This floor pan carries a 250 mm round cleaning robot of up to 0.8 kg, indoors and dry; 100,000 a year. Datum: body centre (x forward), floor z 0.

Gearbox: screws at (56, ±20), (93, ±22.5), z 28.5; its turret swings Ø38.8 about x 75 and carries 9 N. Blower: screws at (−10.5, 29.5), (−12, −28), (−66, −26), (−74, 34.5), z 25.6. Brush spindles: Ø4 at (70, ±66), in Ø6.4 bushes, belt-driven at z 48. Idlers: 27 × 11 on Ø2 × 35 pins at (−63, ±68), z 13.5. Scraper: screws at x 7.8, y 0 and ±28. Cell: Ø18.4, x −38 to 30, y −81.5, z 19.5, removed downward once its door is off: 1.6 thick, flush with the underside, tongue at x 33, screw at (−46, −85). Charging socket: at −69°, z 19. Upper shell: seam at z 17, screw bosses ending at z 50, radius 107, at ±25°, ±90°, ±158°. Two half rings, inside radius 123.1, stand round the rim from z 17, with 13.4 gaps at ±90°. Air rises through x 18 to 28, 58 wide, to a gasket at z 20.

Nearly everything in the robot is located by this piece, so I make it as one ABS moulding and keep the relations between axes in a single tool. The floor is 2 mm thick and lies 7 mm above the ground.

Every room opens downward: cell bay, turret well, brush nests and idler hoods. Their 1.6 mm walls stand up inside as domes and tubes, which stiffen the floor and let the mould pull straight without slides.

The six shell pillars are hollow from below, with their screw seats at z 48.4. A 9.5 mm screw then reaches the shell's bosses at z 50. The idler pins enter upward through slots and snap between spring fingers, so they need no screws.

Round the air slot a lip goes down to 4 mm above the floor and keeps the incoming air low. Tall sleeves hold the brush bushes far apart, with four fins each against the belt's pull.

The part in CadQuery (millimetres):

```python
"""Base."""

import math
import cadquery as cq

WALL = 2
POCKET_WALL = 1.6
DRAFT = 1
DEEP_DRAFT = 0.6
PILOT_D = 1.8
BOSS_D = 4.8
LEAD_IN = 0.3
BODY_R = 125
UNDER_Z = 7
SEAM_Z = 17
FLOOR_Z = UNDER_Z + WALL
BEVEL_R, BASE_R = 112.5, 123.8
RING_INSIDE_R = 123.1
SHELL_R = 122.8
RIM_NOTCH = (19, 0.6)
JACK_ANGLE, JACK_Z, JACK_HOLE_D = -69, 19, 4.8  # the last: width of the cut in the rim before the socket's mouth
BRUSH_X = 70
BRUSH_Y = 66
PILLAR_R, PILLAR_ANGLES, PILLAR_Z, PILLAR_BORE = 107, (25, 90, 158, -158, -90, -25), 50, 7
RIB_ANGLES = (10, 60, 112, 135, -135, -112, -58, -10)
SLOT_X, SLOT_HALF, SLOT_ARCH = (18, 28), 29, 2.5  # rear and front edge, half the width, rise of the front edge's arch
NOZZLE_Z, NOZZLE_WALL, COLLAR_TAPER = 4, 2.8, 6
SCRAPER_X, SCRAPER_HALF, SCRAPER_THICK = (3, 14.5), 36, 1.5
CLAMP_SCREWS, CLAMP_Z = [(7.8, y) for y in (-28, 0, 28)], 14.2
BOX_DEEP_Z = 22
GASKET_THICK = 3
GASKET_SQUEEZE = 1
COLLAR_Z = BOX_DEEP_Z - GASKET_THICK + GASKET_SQUEEZE
FAN_X = -40
SCROLL_TOP = 27
SCROLL_WALL = 1.4
FAN_EARS = [(29.5, 29.5), (28, -28), (-26, -26), (-34, 34.5)]
TURRET_X, WELL_D = 75, 40.8
CASE_Z = 28.5
CASE_EARS = [(x, side * y) for x, y in ((-19, 20), (18, 22.5)) for side in (1, -1)]
SLEEVE_Z = (15, 44.6)
NEST_R, NEST_Z = 17, 16
BUSH_D = 6.4
BUSH_LENGTH = 3
BUSH_FLANGE = 1
IDLER_X, IDLER_Y, IDLER_D, IDLER_WIDTH, IDLER_PIN_LENGTH = -63, 68, 27, 11, 35
BAY_X, BAY_Y, BAY_TOP = (-41, 33), (-99, -71), 29.5
BAY_MID = sum(BAY_Y) / 2
DOOR_THICK, DOOR_SCREW, TONGUE_HALF = 1.6, (-46, BAY_MID), 5
CELL_D, CELL_LENGTH, CELL_AT = 18.4, 68, (-38, -81.5, 19.5)  # 18650, with its protection board on the minus end
CELL_PLAY = 0.75
LEAD_HOLE = (26, -93.5)
WIRE_D = 1.1
FORKS = {"cell": [(39, -22, 90), (39, -60, 90)], "charge": [(45, -36, 90), (45, -60, 90)], "fan": [(24, 42, 0), (-2.5, 24, 90)]}  # hold the leads: x, y, heading
FORK_HEIGHT, FORK_BEAD = 7, 0.15
JACK_R = (109.2, 120.7)
JACK_HALF = (3.5, 2.5)


def polar(r, angle, centre=(0, 0)):
    return centre[0] + r * math.cos(math.radians(angle)), centre[1] + r * math.sin(math.radians(angle))


def shifted(points, x, y=0):
    return [(px + x, py + y) for px, py in points]


def copies(body, places):
    """The body at each place, given as x, y, heading."""
    return cq.Workplane().newObject([body.val().moved(cq.Location((x, y, 0), (0, 0, 1), a)) for x, y, a in places])


def oblong(x0, x1, y0, y1, z0, z1, lean=DRAFT, corner=0):
    """A block with its full size at z0, which narrows toward z1 by lean degrees a side."""
    plan = cq.Sketch().rect(abs(x1 - x0), abs(y1 - y0))
    if corner:
        plan = plan.vertices().fillet(corner)
    return cq.Workplane(origin=((x0 + x1) / 2, (y0 + y1) / 2, z0)).placeSketch(plan).extrude(z1 - z0, taper=lean)


def discs(d, points, z0, z1, lean=DRAFT):
    """Round studs of diameter d at z0, which narrow toward z1 by lean degrees a side."""
    return cq.Workplane(origin=(0, 0, z0)).pushPoints(points).circle(d / 2).extrude(z1 - z0, taper=lean)


def turned(profile):
    """The solid of revolution about z of a profile of (r, z) points."""
    return cq.Workplane("XZ").polyline(profile).close().revolve(360, (0, 0, 0), (0, 1, 0))


def across(points, y0, y1):
    """A section drawn in x and z, extruded from y0 to y1."""
    return cq.Workplane("XZ", origin=(0, y0, 0)).polyline(points).close().extrude(y0 - y1)


def bore(d, z0, z1, points, lead=LEAD_IN, lean=0):
    """Cored holes from their mouth at z0 to z1, with a lead-in; they narrow by lean degrees a side."""
    way, end = math.copysign(lead, z1 - z0), d / 2 - abs(z1 - z0) * math.tan(math.radians(lean))
    core = turned([(0, z0), (d / 2 + lead, z0), (d / 2, z0 + way), (end, z1), (0, z1)])
    return copies(core, [(x, y, 0) for x, y in points])


def screw_bosses(body, points, root, top, floor):
    return body.union(discs(BOSS_D, points, top, root, -DRAFT)).cut(bore(PILOT_D, top, floor, points, lean=DEEP_DRAFT))


def slot(grow, z0, z1, lean=DRAFT):
    """The suction slot, with its arched front edge."""
    rear, front = SLOT_X
    plan = (
        cq.Workplane(origin=(0, 0, z0))
        .moveTo(front - SLOT_ARCH, SLOT_HALF)
        .lineTo(rear, SLOT_HALF)
        .lineTo(rear, -SLOT_HALF)
        .lineTo(front - SLOT_ARCH, -SLOT_HALF)
        .threePointArc((front, 0), (front - SLOT_ARCH, SLOT_HALF))
        .close()
        .val()
    )
    plan = plan.fillet2D(2, plan.Vertices())
    if grow:
        plan = plan.offset2D(grow)[0]
    return cq.Workplane(origin=(0, 0, z0)).add(plan).toPending().extrude(z1 - z0, taper=lean)


PILLARS = [polar(PILLAR_R, a) for a in PILLAR_ANGLES]
BRUSHES = [(BRUSH_X, -BRUSH_Y), (BRUSH_X, BRUSH_Y)]
IDLERS = [(IDLER_X, -IDLER_Y), (IDLER_X, IDLER_Y)]
IDLER_Z = IDLER_D / 2
HOOD_HALF = IDLER_WIDTH / 2 + 0.9
CELL_RIBS = [CELL_AT[0] + CELL_LENGTH * share for share in (0.2, 0.8)]


def idler_hood(grow):
    r = IDLER_Z + 1.3 + grow
    return (
        cq.Workplane("XZ")
        .moveTo(*polar(r, 2, (0, IDLER_Z)))
        .threePointArc((0, IDLER_Z + r), polar(r, 178, (0, IDLER_Z)))
        .lineTo(-r - 0.25, UNDER_Z)
        .lineTo(r + 0.25, UNDER_Z)
        .close()
        .extrude(IDLER_WIDTH, both=True)
        .intersect(oblong(-IDLER_D, IDLER_D, -HOOD_HALF - grow, HOOD_HALF + grow, UNDER_Z, 2 * IDLER_D))
    )


def base_pockets(grow=0):
    """The rooms that open downward; grown by a wall, they are the domes and tubes on the base's inside."""
    ear_end, ear_width = BAY_X[0] + 5, 8 + 2 * grow
    door_ear = (
        cq.Workplane(origin=((DOOR_SCREW[0] + ear_end) / 2, BAY_MID, UNDER_Z))
        .slot2D(ear_end - DOOR_SCREW[0] + ear_width, ear_width)
        .extrude(DOOR_THICK + grow, taper=DRAFT)
    )
    return (
        oblong(BAY_X[0] - grow, BAY_X[1] + grow, BAY_Y[0] - grow, BAY_Y[1] + grow, UNDER_Z, BAY_TOP + grow, corner=3 + grow)
        .union(door_ear)
        .union(discs(WELL_D + 2 * grow, [(TURRET_X, 0)], UNDER_Z, CASE_Z))
        .union(discs(2 * (NEST_R + grow), BRUSHES, UNDER_Z, NEST_Z + grow, 6))
        .union(discs(PILLAR_BORE + 2 * grow, PILLARS, UNDER_Z, PILLAR_Z - POCKET_WALL + grow, DEEP_DRAFT))
        .union(slot(1.6 * grow, UNDER_Z, COLLAR_Z, COLLAR_TAPER))
        .union(copies(idler_hood(grow), [(x, y, 0) for x, y in IDLERS]))
    )


def pin_slot():
    """The way of an idler's pin up through both walls of its hood."""
    return (
        cq.Workplane("XZ")
        .moveTo(-1.2, UNDER_Z)
        .lineTo(1.2, UNDER_Z)
        .lineTo(1.03, IDLER_Z)
        .threePointArc((0, IDLER_Z + 1.03), (-1.03, IDLER_Z))
        .close()
        .extrude(IDLER_WIDTH, both=True)
        .intersect(oblong(-5, 5, -HOOD_HALF - POCKET_WALL, HOOD_HALF + POCKET_WALL, UNDER_Z, IDLER_D))
    )


def pin_clip():
    """Two spring fingers with barbs, and an end stop, for one end of an idler's pin."""
    end = IDLER_PIN_LENGTH / 2
    clip = oblong(-2.5, 2.5, end + 0.2, end + 1.6, FLOOR_Z - 1, IDLER_Z + 1.5)
    barb = [(1.1, IDLER_Z - 0.3), (0.65, IDLER_Z - 0.8), (0.65, IDLER_Z - 1.1), (1.1, IDLER_Z - 2.1)]
    for side in (-1, 1):
        finger = oblong(side * 1.05, side * 2.15, HOOD_HALF + 1, end - 0.9, IDLER_Z - 2.1, IDLER_Z + 0.8, 0)
        clip = clip.union(finger).union(across([(side * x, z) for x, z in barb], end - 2.9, end - 0.9))
    return clip


def jack_cradle():
    rear, front = JACK_R
    half = JACK_HALF[0] + 0.1
    return (
        oblong(rear - 1.5, front - 0.6, -half - 1.4, half + 1.4, UNDER_Z + 1, JACK_Z + 2, DEEP_DRAFT)
        .cut(oblong(rear - 0.2, BODY_R, -half - 0.1, half + 0.1, JACK_Z + 2, UNDER_Z + 1, DEEP_DRAFT))
        .union(oblong(rear - 1, front - 0.6, -0.7, 0.7, UNDER_Z + 1, JACK_Z - JACK_HALF[1], DEEP_DRAFT))
    )


def lead_fork():
    """Two prongs; the wires are pushed down past their beads."""
    gap, top = WIRE_D / 2 + 0.1, FLOOR_Z + FORK_HEIGHT
    prong = [(gap, FLOOR_Z - 0.5), (gap + 1.5, FLOOR_Z - 0.5), (gap + 1.4, top), (gap + 0.3, top), (gap - FORK_BEAD, top - 1), (gap + 0.06, top - 1.8)]
    return (
        cq.Workplane("YZ")
        .polyline(prong)
        .close()
        .extrude(3, both=True)
        .intersect(oblong(-2, 2, -3, 3, FLOOR_Z - 0.5, top, DEEP_DRAFT))
        .mirror("XZ", union=True)
    )


def make_base():
    base = turned([(0, UNDER_Z), (BEVEL_R, UNDER_Z), (BASE_R, SEAM_Z - 1), (BASE_R, SEAM_Z), (BASE_R - 2.1, SEAM_Z), (BEVEL_R - 0.7, FLOOR_Z), (0, FLOOR_Z)])
    base = base.edges(cq.selectors.RadiusNthSelector(0)).fillet(WALL)  # where the floor meets the rim's inside
    base = base.union(base_pockets(POCKET_WALL))

    # Rim ribs centre the rings; gussets brace the pillars and the brush sleeves
    rim_rib = (
        oblong(BEVEL_R + 2, RING_INSIDE_R - 0.1, -0.7, 0.7, UNDER_Z + 1, SEAM_Z + 4)
        .cut(across([(RING_INSIDE_R - 1.5, SEAM_Z + 4.1), (BODY_R, SEAM_Z + 4.1), (BODY_R, SEAM_Z)], -1, 1))
        .cut(across([(BEVEL_R + 1.9, FLOOR_Z + 2), (BEVEL_R + 7, SEAM_Z + 4.1), (BEVEL_R + 1.9, SEAM_Z + 4.1)], -1, 1))
    )
    base = base.union(copies(rim_rib, [(0, 0, a) for a in RIB_ANGLES]))
    gusset = oblong(PILLAR_R, SHELL_R - WALL - 0.2, -0.8, 0.8, UNDER_Z + 1, SEAM_Z + 4, DEEP_DRAFT)
    base = base.union(copies(gusset, [(0, 0, a) for a in PILLAR_ANGLES]))
    base = base.union(copies(jack_cradle(), [(0, 0, JACK_ANGLE)]))

    # the nozzle's lip keeps the air close to the floor
    flare = (UNDER_Z - NOZZLE_Z) * math.tan(math.radians(DRAFT))
    base = base.union(slot(NOZZLE_WALL, UNDER_Z, NOZZLE_Z).cut(slot(flare, NOZZLE_Z, UNDER_Z)))

    for x, y in CASE_EARS:
        tie = oblong(WELL_D / 2, math.hypot(x, y), -0.7, 0.7, FLOOR_Z - 0.5, CASE_Z - 3, DEEP_DRAFT)
        base = base.union(copies(tie, [(TURRET_X, 0, math.degrees(math.atan2(y, x)))]))  # ties its boss to the well

    base = base.union(discs(BUSH_D + 3, BRUSHES, SLEEVE_Z[1] - BUSH_FLANGE, NEST_Z, -DEEP_DRAFT))
    fin = across([(4, NEST_Z + 1), (14, NEST_Z + 1), (4, SLEEVE_Z[1] - 6)], -1, 1).intersect(
        oblong(0, 20, -0.8, 0.8, NEST_Z, SLEEVE_Z[1], DEEP_DRAFT)
    )
    base = base.union(copies(fin, [(x, y, a) for x, y in BRUSHES for a in (0, 90, 180, 270)]))

    base = base.cut(turned([(BEVEL_R, UNDER_Z), (BASE_R, SEAM_Z - 1), (BODY_R, SEAM_Z - 1), (BODY_R, UNDER_Z)]))
    base = base.cut(base_pockets())
    notch_z = SEAM_Z - RIM_NOTCH[1]
    base = base.cut(
        oblong(-RIM_NOTCH[0] / 2, RIM_NOTCH[0] / 2, -BODY_R, BODY_R, SEAM_Z, notch_z, 0)
        .cut(discs(2 * SHELL_R, [(0, 0)], SEAM_Z, notch_z, 0))
    )  # under each gap between the rings

    # Seats for the brush bushes, which the spindle's collar and the pulley keep in
    for mouth, way in ((NEST_Z, 1), (SLEEVE_Z[1] - BUSH_FLANGE, -1)):
        base = base.cut(bore(BUSH_D + 0.1, mouth, mouth + way * BUSH_LENGTH, BRUSHES))
        base = base.cut(discs(BUSH_D - 0.5, BRUSHES, mouth, sum(SLEEVE_Z) / 2, DEEP_DRAFT))

    # Idler pins
    base = base.cut(copies(pin_slot(), [(x, y, 0) for x, y in IDLERS]))
    ends = [(x, y, a) for x, y in IDLERS for a in (0, 180)]
    clip_window = oblong(-2.4, 2.4, HOOD_HALF + POCKET_WALL - 0.3, IDLER_PIN_LENGTH / 2 + 0.1, UNDER_Z, IDLER_Z - 2.1)
    base = base.cut(copies(clip_window, ends))
    base = base.union(copies(pin_clip(), ends))

    # Battery bay: two saddles and two end stops, the lead's hole, the door's tongue and screw
    for x in CELL_RIBS:
        cell = cq.Workplane("YZ", origin=(x - 2, *CELL_AT[1:])).circle(CELL_D / 2 + 0.05).extrude(4)
        saddle = oblong(x - 0.7, x + 0.7, CELL_AT[1] - 9.6, BAY_Y[1], BAY_TOP + 0.5, CELL_AT[2] + 4, DEEP_DRAFT)
        base = base.union(saddle.cut(cell))
    for x0, x1 in ((BAY_X[0] - 0.5, CELL_AT[0] - CELL_PLAY), (CELL_AT[0] + CELL_LENGTH + CELL_PLAY, BAY_X[1] + 0.5)):
        base = base.union(oblong(x0, x1, CELL_AT[1] - 0.7, CELL_AT[1] + 0.7, BAY_TOP + 0.5, CELL_AT[2] - 3, DEEP_DRAFT))
    base = base.cut(oblong(LEAD_HOLE[0] - 5, LEAD_HOLE[0] + 5, LEAD_HOLE[1] - 4, LEAD_HOLE[1] + 4, BAY_TOP - 0.1, BAY_TOP + WALL, 0, 1))
    tongue_window = oblong(BAY_X[1] - 1, BAY_X[1] + POCKET_WALL + 0.1, BAY_MID - TONGUE_HALF - 0.3, BAY_MID + TONGUE_HALF + 0.3, UNDER_Z, FLOOR_Z + 1.9)
    base = base.cut(tongue_window)
    base = base.union(discs(BOSS_D, [DOOR_SCREW], FLOOR_Z + 8.5, FLOOR_Z + 1, -DRAFT))
    base = base.cut(bore(PILOT_D, UNDER_Z + DOOR_THICK, FLOOR_Z + 8.5, [DOOR_SCREW], lean=DEEP_DRAFT))

    # Scraper's slit, socket's seat, screw bosses
    base = base.cut(oblong(SCRAPER_X[1] - SCRAPER_THICK - 0.2, SCRAPER_X[1] + 0.2, -SCRAPER_HALF - 0.3, SCRAPER_HALF + 0.3, UNDER_Z, FLOOR_Z, 0))
    seat_z = SEAM_Z + 1, JACK_Z - JACK_HALF[1]
    jack_seat = oblong(JACK_R[1] - 1, RING_INSIDE_R, -JACK_HALF[0] - 0.2, JACK_HALF[0] + 0.2, *seat_z, 0).union(
        oblong(JACK_R[1], BODY_R, -JACK_HOLE_D / 2, JACK_HOLE_D / 2, *seat_z, 0)
    )
    base = base.cut(copies(jack_seat, [(0, 0, JACK_ANGLE)]))
    base = screw_bosses(base, CLAMP_SCREWS, FLOOR_Z - 0.5, CLAMP_Z, FLOOR_Z - 0.4)
    base = screw_bosses(base, shifted(FAN_EARS, FAN_X), FLOOR_Z - 0.5, SCROLL_TOP - SCROLL_WALL, FLOOR_Z)
    base = screw_bosses(base, shifted(CASE_EARS, TURRET_X), FLOOR_Z - 0.5, CASE_Z, FLOOR_Z + 1)
    base = base.cut(discs(3.3, PILLARS, PILLAR_Z - WALL, PILLAR_Z, 0))
    return base.union(copies(lead_fork(), [place for places in FORKS.values() for place in places]))


result = make_base()
```
